This part carries one end of a conveyor's idler axle and slides in the side rail to tension the belt. Two per machine, 800 a year.

Datum: the axle's centre at its normal setting. The channel is 32.6 mm high and 10.4 mm deep behind two lips; between the lips it is 28.6 mm open. The axle ends in a 15.8 mm pin, 11 mm long. Belt tension pulls it toward the machine's middle with 775 N.

An M8 rod pushes back, on the channel's centreline and 6.2 mm above its floor. It must be locked into this part, 20 mm deep. Its adjusting nut has its face 196.2 mm from the datum and must stop the holder after 20 mm of inward travel. Outward travel is 15 mm, with 33 mm free beyond the datum. From 188 mm on, cap hooks stand in the channel, 8 mm either side of the centreline. Indoors, dry.

The channel suggests a stock section: 32 × 12 mm flat bar in aluminium 6061-T6, sawn to 192.2 mm. Rebates of 2 × 2 mm along both edges leave a 10 mm thick flange behind the lips, which keep the holder from tilting out.

The axle's hole is 16 mm. The pin presses on it with about 775 / (15.8 × 10.7) = 4.6 MPa.

The bar reaches 16 mm past the axle, so it projects 31 mm at full outward travel, inside the 33 mm allowed. The tail ends at 176.2 mm and meets the adjusting nut after exactly 20 mm.

On that travel it passes the cap's hooks, so the last 12 mm is narrowed to 14 mm, 1 mm clear on each side. The M8 thread is 22 mm deep in the tail's end, in line with the pin, so the rod is pushed and hardly bent.

The model, in FreeCAD:

```python
"""Idler holder."""

import FreeCAD as App
import Part
from FreeCAD import Vector

PITCH = {3: 0.5, 4: 0.7, 5: 0.8, 6: 1, 8: 1.25}  # coarse threads
CHANNEL_LIP = 2
WINDOW_X = 212
BAR_H, BAR_T, FLANGE_T = 32, 12, 10  # flat bar of the holders, and what is left of it behind the lips
ABUTMENT_L = 18
NUT_H, ROD_IN = 6.8, 20
TAKE_UP = 20
IDLER_NOSE, IDLER_TAIL = 16, WINDOW_X - ABUTMENT_L / 2 - NUT_H - TAKE_UP
TIP_L, TIP_W, TIP_R = 12, 14, 4  # the holder's tip passes between the cap's hooks
CUP_FROM = 13
AXLE_HOLE = 16


def rebates():
    """Along both edges of a holder, for the channel's lips."""
    return [
        Part.makeBox(
            2 * WINDOW_X,
            2 * CHANNEL_LIP,
            CUP_FROM - FLANGE_T,
            Vector(-WINDOW_X, y - CHANNEL_LIP, FLANGE_T),
        )
        for y in (-BAR_H / 2, BAR_H / 2)
    ]


tip_sides = []
for y in (-TIP_W / 2 - BAR_H, TIP_W / 2):
    side = Part.makeBox(2 * TIP_L, BAR_H, BAR_T, Vector(IDLER_TAIL - TIP_L, y, 0))
    upright = [e for e in side.Edges if abs(e.tangentAt(e.FirstParameter).z) > 0.9]
    tip_sides.append(side.makeFillet(TIP_R, upright))

holder = Part.makeBox(IDLER_TAIL + IDLER_NOSE, BAR_H, BAR_T, Vector(-IDLER_NOSE, -BAR_H / 2, 0))
axle_hole = Part.makeCylinder(AXLE_HOLE / 2, BAR_T)

rod_end = Vector(IDLER_TAIL, 0, BAR_T / 2)
inward = Vector(-1, 0, 0)
thread = Part.makeCylinder((8 - PITCH[8]) / 2, ROD_IN + 6, rod_end, inward)  # M8
clearance = Part.makeCylinder(8 / 2, ROD_IN + 2, rod_end, inward)

for tool in rebates() + [axle_hole] + tip_sides + [thread, clearance]:
    holder = holder.cut(tool)

result = holder.removeSplitter()
Part.show(result)
```
